- Seals a small cast cap to the back of a robot's wrist head against coolant mist and splashes, IP54.
- Datum: the middle of the joint face.
- Cap rim: 68 × 60, corner radius 10, with an edge 2.5 wide.
- Opening in the head: 58 × 51, corner radius 6, with its long side along the 68.
- Four M3 screws at 28 along the long side and 24 along the short one, into blind threads.
- Round each screw the head has a lug 8 across, which stands into the opening, and the cap a boss 10 across; both are level with the joint face.
- The joint closes to 0.8 mm.
- The cap comes off for service and goes back on the same seal.
- 2,000 a year.

Coolant calls for NBR, and a flat joint needs no more than sheet. At 1 mm thick it is squeezed by a fifth when the joint closes to 0.8.

The outline stays 0.2 mm inside the cap's rim, so that it does not show or catch. The band is 4 mm wide. The face of the head is only (60 - 51) / 2 = 4.5 mm wide on its long sides, so this uses nearly all of it and still keeps 0.3 mm clear of the opening.

At the corners the band swells to go right round each screw, with at least 2.4 mm of rubber beyond the 3.4 mm hole. Inward it overhangs the head's lug by 0.8 mm, so that 4 - 1.7 = 2.3 mm of it is pressed there. The threads are blind, so water that creeps down a screw gets no farther than its hole. The screws also hold the gasket in place while the cap goes on.

One stroke of a cutting die makes the outline, opening and holes.

The part in OpenSCAD (millimetres):

```openscad
// Wrist cap gasket.

$fn = 96;

GASKET = 1;
M3_CLEAR = 3.4;
WRIST_CAP = [[-24, -20, 10], [24, -20, 10], [24, 20, 10], [-24, 20, 10]];  // x, y, corner radius
WRIST_CAP_SCREWS = [[-28, 24], [-28, -24], [28, 24], [28, -24]];

inset = 0.2;
width = 4;

// The outline moved in by inset.
module outline(circles, inset = 0) {
    hull()
        for (c = circles)
            translate([c[0], c[1]])
                circle(r = c[2] - inset);
}

// It closes round each screw, whose tapped hole is blind.
module gasket(rim, screws, clear, inset, width) {
    linear_extrude(height = GASKET)
        difference() {
            outline(rim, inset);
            difference() {
                outline(rim, inset + width);
                for (p = screws)
                    translate(p)
                        circle(r = clear / 2 + 3.1);
            }
            for (p = screws)
                translate(p)
                    circle(r = clear / 2);
        }
}

gasket(WRIST_CAP, WRIST_CAP_SCREWS, M3_CLEAR, inset, width);
```
